We need the upper nose cover of a spraying drone. It keeps spray and sun off the electronics and carries two satellite antennas.

Sizes are forward of the aircraft's centre, to each side, and above the ground. The electronics' hood reaches from 147 to 288 forward, 81 to each side and 440 high. It stands on a deck 104 to each side, whose top is at 393. Above 399 the hood's back leans 17 degrees forward, from 149 to 161.5 at its top. Its screw lugs reach 91.5 to each side and, with their screws, 401 high. The lower tray's rim climbs through (333, ±60, 341), (310, ±87, 366), (261, ±138, 377) and (192, ±138, 391). Its four screw posts top out at (323.5, ±53, 352) and (253, ±121, 375), drilled for 2.9 mm screws that lean 12 degrees forward.

The antennas, 25 g each with an M6 stud, stand upright at (156, ±154.5, 425). Under each lies a front arm's hinge, which reaches 393.5 high. Behind, the tank's front face is at 142, as far as 124 to each side; from there its corners run back to 97 forward at 166 to each side. A folded arm passes 190 from the centreline. The cover is hosed down and comes off for service. 1,000 a year.

A large, light shell with a good surface at this volume is an injection moulding. PC-ABS is tough in the cold and takes paint. The wall is 2 mm, and a crown curved at 440 mm radius stiffens it.

The screws lean 12 degrees forward, so the whole cover leaves its mould in that direction. The screw wells then need no slides, and the sloping cheeks draw too. Each well is a hollow post with a 6 mm bore for the screw's head and a 4 mm floor. The antennas' holes must be upright, so they are drilled afterwards, in bosses with 4 mm floors.

Two side lobes carry those bosses and end 187 mm out, inside the folded arm's path. The back leans away from the tank. Below 396.5 mm it is open over 106 mm to each side, which clears the deck by 2 mm at each edge and 3.5 mm above.

The part in CadQuery (millimetres):

```python
"""Canopy. X runs aft from the aircraft's centre, so that places forward of it are negative; Y runs to the right, and Z up from the ground."""

import math
import cadquery as cq

FRONT_Z = 363
LEFT = -1
RIGHT = 1
SIDES = (LEFT, RIGHT)
CLEAR = {3: 3.4, 4: 4.5, 5: 5.5, 6: 6.6}
DRAFT, CORE_DRAFT, SHUT_OFF = 1, 0.6, 3  # of mouldings: outer faces; ribs, bores and deep walls; edges at which steel shuts on steel
WALL = 2
NOSE_X = -341
NOSE_Y = 138
NOSE_BACK = -143.5
NOSE_SEAM = [(-345, 336), (-337, 336), (-310, 366), (-261, 377), (-192, 391), (-100, 391)]
LEDGE_Z, LEDGE_BEVEL, LEDGE_R, DOME_R = 408, 4.5, 4, 9
CROWN_AT, CROWN_ROWS = (-203, 32), [(84, 440.5), (104, 424), (119, 373)]  # the crown is turned about an axis across the aircraft, at (x, z); ridge, shoulder and foot, as (y, radius)
NAPE = [(-197, 62, 472.6), (-160, 73, 464), (-160, 84, 470.5)]  # a dent in the crown: its front corner, and the foot and the brink of its flank
CAMERA_DENT = [(NOSE_X, 33, 352), (NOSE_X + 2.6, 34, 336), (NOSE_X, 43, 336)]
CANOPY_LEAN, BACK_LEAN = 12, 14  # the canopy leaves its mould, and its screws go in, leaning forward; so its back leans further
CANOPY_SCREWS, SCREW_FLOOR = [(-323.5, 53, 352), (-253, 121, 375)], 4
CANOPY_SILL = (106, 396.5)  # the back ends over the deck: half width, and height
ANTENNA_AT = (-156, 154.5, 425)
Y = cq.Vector(0, 1, 0)
Z = cq.Vector(0, 0, 1)


def sin(degrees):
    return math.sin(math.radians(degrees))


def cos(degrees):
    return math.cos(math.radians(degrees))


def tan(degrees):
    return math.tan(math.radians(degrees))


def rod(d, at, along, length):
    return cq.Solid.makeCylinder(d / 2, length, cq.Vector(at), cq.Vector(along))


def block(x0, x1, y0, y1, z0, z1):
    return cq.Workplane("XY", origin=(x0, y0, z0)).box(x1 - x0, y1 - y0, z1 - z0, centered=False)


def peg(d, at, along, length, angle=CORE_DRAFT):
    """A boss or a core pin, which narrows from d as it goes; a negative angle widens it."""
    return cq.Solid.makeCone(d / 2, d / 2 - length * tan(angle), length, cq.Vector(at), cq.Vector(along))


def facet(a, b, c):
    """The plane through three corners, as (point, normal), looking away from the middle of the aircraft."""
    a, b, c = cq.Vector(a), cq.Vector(b), cq.Vector(c)
    normal = (b - a).cross(c - a).normalized()
    return a.toTuple(), (normal * math.copysign(1, normal.dot(a - cq.Vector(0, 0, FRONT_Z)))).toTuple()


def hewn(facets, stock=None):
    """The solid behind planes, each given as (point, outward normal)."""
    solid = stock or block(-500, 500, -300, 300, -300, 700)
    for point, normal in facets:
        plane = cq.Plane(cq.Vector(point), normal=cq.Vector(normal))
        solid = solid.cut(cq.Workplane(plane).rect(4000, 4000).extrude(2000))
    return solid


def sunk(facets, depth):
    return [((cq.Vector(point) - cq.Vector(normal).normalized() * depth).toTuple(), normal) for point, normal in facets]


def faceted(facets, inset=0, stock=None):
    """Trims stock by each facet and by its mirror image."""
    both = []
    for (x, y, z), (nx, ny, nz) in facets:
        for side in SIDES if abs(ny) > 1e-6 else (RIGHT,):
            both.append(((x, side * y, z), (nx, side * ny, nz)))
    return hewn(sunk(both, inset), stock)


def softened(core, radius, inset):
    """Grows a body that is drawn smaller by the radius, which so rounds all its creases."""
    skin = core.solids().val().shell([], radius - inset)
    outer = max(skin.Shells(), key=lambda shell: shell.Area())
    return cq.Workplane(obj=cq.Solid.makeSolid(outer))


CHEEK = ((NOSE_X + 1, 56, 360), (-1, 1, -0.16))
SEAM_Z = NOSE_SEAM[-1][1]
CANOPY_PULL = cq.Vector(-sin(CANOPY_LEAN), 0, cos(CANOPY_LEAN))
CANOPY_BACK = ((NOSE_BACK, 0, 395), (cos(BACK_LEAN), 0, sin(BACK_LEAN)))
DOME_FACETS = [
    CHEEK,
    CANOPY_BACK,
    ((NOSE_X, 0, 0), (-1, 0, 0)),
    facet((NOSE_X, 0, 356), (NOSE_X, 1, 356), (-318, 0, 446)),
    facet((-318, 0, 446), (-318, 1, 446), (-296, 0, 462.5)),
    ((0, 0, 310), (0, 0, -1)),
]
LEDGE_SLOPE = ((-189, 0, LEDGE_Z), (-sin(6), 0, cos(6)))
LOBE_PLAN = [(-192, NOSE_Y), (-134, 187), (-124, 186), (-116, 173), (-116, 150), (NOSE_BACK, 124), (-192, 110)]


def leaning(a, b, z, angle):
    """A facet over the line from a to b at height z. It looks to the line's left, and leans back by the angle."""
    out = Z.cross(cq.Vector(*b) - cq.Vector(*a)).normalized()
    return (*a, z), (out * cos(angle) + Z * sin(angle)).toTuple()


def dent(corners, inset):
    """The room in front of a sloping floor and its two flanks."""
    top, foot, brink = corners
    floor = cq.Vector(facet((top[0], 0, top[2]), top, foot)[1])
    flank = cq.Vector(facet(top, foot, brink)[1])
    return faceted([(top, (normal * -math.copysign(1, normal.dot(floor))).toTuple()) for normal in (floor, flank)], -inset)


def dome(inset):
    (x, z), (_, (shoulder_y, shoulder_r), (foot_y, foot_r)) = CROWN_AT, CROWN_ROWS
    half = [*CROWN_ROWS[:2], (2 * foot_y - shoulder_y, 2 * foot_r - shoulder_r), (2 * foot_y - shoulder_y, 250)]
    crown = (
        cq.Workplane("XY", origin=(x, 0, z))
        .polyline([(-radius, y) for y, radius in half] + [(-radius, -y) for y, radius in half[::-1]])
        .close()
        .offset2D(-DOME_R, "intersection")
        .revolve(180, (0, 0, 0), (0, 1, 0))
    )
    body = softened(faceted(DOME_FACETS, DOME_R, crown), DOME_R, inset)
    return body.cut(dent(NAPE, inset)).cut(dent(CAMERA_DENT, inset))


def ledge(inset):
    """The dome stands on it."""
    (x, _, z), slope = LEDGE_SLOPE
    bevel = ((x, NOSE_Y - LEDGE_BEVEL, z), (cq.Vector(slope) + Y).toTuple())
    facets = [
        ((0, 0, LEDGE_Z), (0, 0, 1)),
        LEDGE_SLOPE,
        bevel,
        ((0, NOSE_Y, SEAM_Z), (0, cos(DRAFT), sin(DRAFT))),
        *sunk([CHEEK], 0.4),
        *sunk([CANOPY_BACK], 4),
        ((-318, 0, 0), (-1, 0, 0)),
        ((0, 0, 340), (0, 0, -1)),
    ]
    return softened(faceted(facets, LEDGE_R), LEDGE_R, inset)


def lobe(inset):
    """The ledge runs out into it over the right hinge. It carries an antenna's boss."""
    sides = [leaning(a, b, SEAM_Z, DRAFT if a == LOBE_PLAN[0] else BACK_LEAN) for a, b in zip(LOBE_PLAN, LOBE_PLAN[1:] + LOBE_PLAN[:1])]
    facets = [
        *sides,
        leaning(*LOBE_PLAN[:2], LEDGE_Z - LEDGE_BEVEL, 45),
        ((0, 0, LEDGE_Z + 0.4), (0, 0, 1)),
        ((0, 0, SEAM_Z - 2 * LEDGE_R), (0, 0, -1)),
    ]
    top = cq.Vector(ANTENNA_AT)
    boss = block(-200, -100, 100, 200, LEDGE_Z - 8 - inset, top.z - SCREW_FLOOR * inset / WALL).intersect(
        cq.Workplane(obj=peg(23.6 - 2 * inset, top + CANOPY_PULL * 4, CANOPY_PULL * -1, 36, -DRAFT))
    )
    return softened(hewn(sunk(facets, LEDGE_R)), LEDGE_R, inset).union(boss)


def canopy_body(inset):
    right = lobe(inset)
    return dome(inset).union(ledge(inset)).union(right).union(right.mirror("XZ"))


def under_seam(seam, lift=0):
    points = [*[(x, z + lift) for x, z in seam], (seam[-1][0], 200), (seam[0][0], 200)]
    return cq.Workplane("XZ").polyline(points).close().extrude(220, both=True)


CANOPY_SEATS = [cq.Vector(x, side * y, z) for x, y, z in CANOPY_SCREWS for side in SIDES]
ANTENNA_HOLES = [(CLEAR[6], (ANTENNA_AT[0], side * ANTENNA_AT[1], ANTENNA_AT[2]), (0, 0, -1), SCREW_FLOOR + 1) for side in SIDES]


def under_sill():
    y, z = CANOPY_SILL
    return faceted([
        ((0, 0, z), (0, 0, 1)),
        ((0, 0, 380), (0, 0, -1)),
        ((NOSE_BACK - 9, 0, z), (-cos(SHUT_OFF), 0, sin(SHUT_OFF))),
        ((0, y, z), (0, cos(SHUT_OFF), sin(SHUT_OFF))),
    ])


hollow = canopy_body(WALL).union(under_sill()).union(under_seam(NOSE_SEAM, 0.2))
for at in CANOPY_SEATS:
    hollow = hollow.cut(peg(9.4, at, CANOPY_PULL, 75, -CORE_DRAFT))

canopy = canopy_body(0).cut(hollow)
for at in CANOPY_SEATS:
    canopy = canopy.cut(peg(6, at + CANOPY_PULL * SCREW_FLOOR, CANOPY_PULL, 80, -CORE_DRAFT))
    canopy = canopy.cut(rod(CLEAR[3], at, CANOPY_PULL, SCREW_FLOOR))
for hole in ANTENNA_HOLES:
    canopy = canopy.cut(rod(*hole))

result = canopy
```
